A tracked robot's running gear hangs on its 2 mm steel hull wall, which would buckle alone. This part backs the wall from inside at the rear mounting and leads the moment away: down to the steel belly and up to a lug, from which a strap ties both walls.

Heights are from the ground, x from the mounting's middle.
- Belly's top: 148. Lug: 30 wide, underside at 445.5; the strap pulls at about 455.
- Four M10 bolts at x = ±36, heights 214 and 250, from a flange outside that reaches from 192 to 272. Their weld nuts have 12.5 mm collars and are 8 mm high.
- Worst moment, with the robot on one corner: 264 N m, bending the wall inward or outward.
- A tank leaves 20 mm inside the wall for everything, and its side bumps start at x = ±78.

Wet with disinfectant. 200 a year.

Belly and strap hold this plate about 307 mm apart, so 264 N m becomes a couple of 860 N. Bent inward, the plate is worst off just above the flange, whose top edge presses on it: 860 N × 183 mm = 157 N m. Bent outward, it is worst off at the upper bolts, which pull on it: 860 N × 205 mm = 176 N m.

I choose 6 mm S235, which welds to wall, belly and lug. Just above the flange the plate is 120 mm wide, so its section modulus is 720 mm³ and the stress about 220 MPa. That is just under the yield of 235 MPa for the plate alone. At the upper bolts two holes leave 99 of its 124 mm, so 594 mm³ and about 297 MPa: there the plate alone would yield. It needs the wall, welded to it along both edges past the bolts: together they are 8 mm thick, which gives 1056 mm³ and about 167 MPa.

Toward the lug the moment fades, so the plate narrows from 124 to 30 mm and ends as wide as the lug. At the belly it is 92 mm wide. With its nuts it takes 14 of the 20 mm, and it passes between the tank's bumps.

It is laser-cut flat, so one shape fits both walls. The four 12.5 mm holes centre the weld nuts. It is coated with the hull.

CAD program (CadQuery, mm):

```python
"""Rear doubler. z is the height from the ground; the mounting's middle is at x = -236, and the plate's mid-thickness at y = 0."""

import cadquery as cq

BELLY_T = 2.5
FLOOR = 145.5
FLOOR_TOP = FLOOR + BELLY_T
DOUBLER_T = 6
TUBE = 40
BEAM_Z = 180
OUTRIGGERS, OUTRIGGER_Z = (-236, 255), BEAM_Z + TUBE
FLANGE_BOLTS = (72, 36)
FLANGE_Z = OUTRIGGER_Z + 12
TANK_TOP = 452
STRAP_Z = TANK_TOP + 3.5
LUG = (30, 17, 10)

WELD_NUT = (12.5, 17, 8)


def doubler_outline(middle):
    """Leads an outrigger's moment down to the belly and up to a strap, which ties the two sides."""
    half = [(46, FLOOR_TOP), (62, OUTRIGGER_Z - 40), (62, OUTRIGGER_Z + 44), (LUG[0] / 2, STRAP_Z - LUG[2])]
    points = [(middle + k * x, z) for k in (1, -1) for x, z in half[::k]]
    return cq.Workplane("XZ").polyline(points).close()


def make_rear_doubler():
    plate = (
        doubler_outline(OUTRIGGERS[0])
        .extrude(DOUBLER_T / 2, both=True)
        .edges("|Y and (<X or >X)")
        .fillet(20)
        .edges("|Y and <Z")
        .fillet(4)
        .edges("|Y and >Z")
        .fillet(3)
    )
    bolt_holes = (
        cq.Workplane("XZ", origin=(OUTRIGGERS[0], 0, FLANGE_Z))
        .rarray(*FLANGE_BOLTS, 2, 2)
        .circle(WELD_NUT[0] / 2)
        .extrude(DOUBLER_T, both=True)
    )
    return plate.cut(bolt_holes)


result = make_rear_doubler()
```
